A snail-shaped cat toy shows its mode by two glowing feelers on its head. Design the feelers.

Datum: the point where they leave the head; z points out, x toward the tail, y sideways.
- The head's opening is 3.2 mm along x and 7.1 mm along y, with round ends.
- Below it the head, which is split at y = 0, has a closed pocket from z -4.55 to -2.45, x -2.8 to 3.6, y ±3.7. Its front corners are cut off by 1.2 mm.
- Lamps shine up from a board whose top is at z -6.4, through a 3.2 mm wide window.
- Nothing may stand more than 31 mm above the datum, or beyond y ±30.
- A cat bites the feelers and pulls with 30 N, perhaps on one only. They mustn't come out or hurt it.
- Free of phthalates; 5 to 40 °C.
- 60,000 sets a year.

A stiff feeler would snap or poke an eye, so this is soft TPU of Shore A 90, left unpigmented so that it carries the lamps' light. Both stalks, the plug that fills the opening and the flange below it are one injection moulding, parted along the stalks.

Each stalk tapers from 2.6 to 2 mm and ends in a 3.7 mm ball, so there is no sharp tip. If one stalk takes the whole 30 N, its thin end sees 30 / 3.14 = 9.5 MPa, which this grade should bear; bites are to be tested.

The flange holds the piece in. It is 2 mm thick in a pocket 2.1 mm high, so it can't fold and slip through the opening. Shear at its front and rear edges is about 30 / (2 x 7.2 x 2) = 1 MPa. It reaches further to the rear than to the front and has cut front corners, so it fits one way round only. The plug's crowned top closes the opening.

The part in FreeCAD (millimetres):

```python
"""Antennae."""

import FreeCAD as App
import Part
from FreeCAD import Vector

STALK = ((0.1, 1.6, -0.9), (2.05, 7.5, 11.1), (9.0, 12, 21))
STALK_D, TIP_BALL_D = (2.6, 2.0), 3.7
PLUG_SIZE, PLUG_CROWN_R, PLUG_PROUD = (3.1, 7), 8, 0.2
FLANGE_X, FLANGE_WIDTH, FLANGE_TOP, FLANGE_T = (-2.7, 3.5), 7.2, -2.5, 2  # boxed in above and below, so that it can't fold under a pull; it fits one way round
CUT_CORNER = 1.2  # at the front of the flange, where the nose narrows


def cut_outline(xs, width):
    """The outline of the antennae's flange, with the front corners cut off."""
    (front, back), half = xs, width / 2
    points = [(front, CUT_CORNER - half), (front + CUT_CORNER, -half), (back, -half), (back, half), (front + CUT_CORNER, half), (front, half - CUT_CORNER)]
    return Part.Face(Part.makePolygon([Vector(x, y, 0) for x, y in points + points[:1]]))


r = PLUG_SIZE[0] / 2
y = PLUG_SIZE[1] / 2 - r
slot = Part.Wire([
    Part.LineSegment(Vector(r, -y, FLANGE_TOP), Vector(r, y, FLANGE_TOP)).toShape(),
    Part.Arc(Vector(r, y, FLANGE_TOP), Vector(0, y + r, FLANGE_TOP), Vector(-r, y, FLANGE_TOP)).toShape(),
    Part.LineSegment(Vector(-r, y, FLANGE_TOP), Vector(-r, -y, FLANGE_TOP)).toShape(),
    Part.Arc(Vector(-r, -y, FLANGE_TOP), Vector(0, -y - r, FLANGE_TOP), Vector(r, -y, FLANGE_TOP)).toShape(),
])
plug = Part.Face(slot).extrude(Vector(0, 0, 4))
crown = Part.makeCylinder(PLUG_CROWN_R, 10)
crown.Placement = App.Placement(Vector(-5, 0, PLUG_PROUD - PLUG_CROWN_R), App.Rotation(Vector(0, 1, 0), 90))
plug = plug.common(crown)

flange = cut_outline(FLANGE_X, FLANGE_WIDTH).translated(Vector(0, 0, FLANGE_TOP)).extrude(Vector(0, 0, -FLANGE_T))
antennae = plug.fuse(flange).removeSplitter()

for side in (1, -1):
    arc = Part.Arc(*[Vector(x, side * y, z) for x, y, z in STALK]).toShape()
    start, end = arc.ParameterRange
    rings = []
    for k in range(9):
        t = start + (end - start) * k / 8
        point, along = arc.valueAt(t), arc.tangentAt(t)
        outward = (point - arc.Curve.Center).normalize()
        place = App.Placement(point, App.Rotation(outward, along.cross(outward), along, "ZXY"))
        ring = Part.Wire(Part.makeCircle((STALK_D[0] + (STALK_D[1] - STALK_D[0]) * k / 8) / 2))
        ring.Placement = place
        rings.append(ring)
    stalk = Part.makeLoft(rings, True, False, False, 8)
    ball = Part.makeSphere(TIP_BALL_D / 2)
    ball.Placement = place
    antennae = antennae.fuse(stalk).fuse(ball)

result = antennae.removeSplitter()
Part.show(result)
```
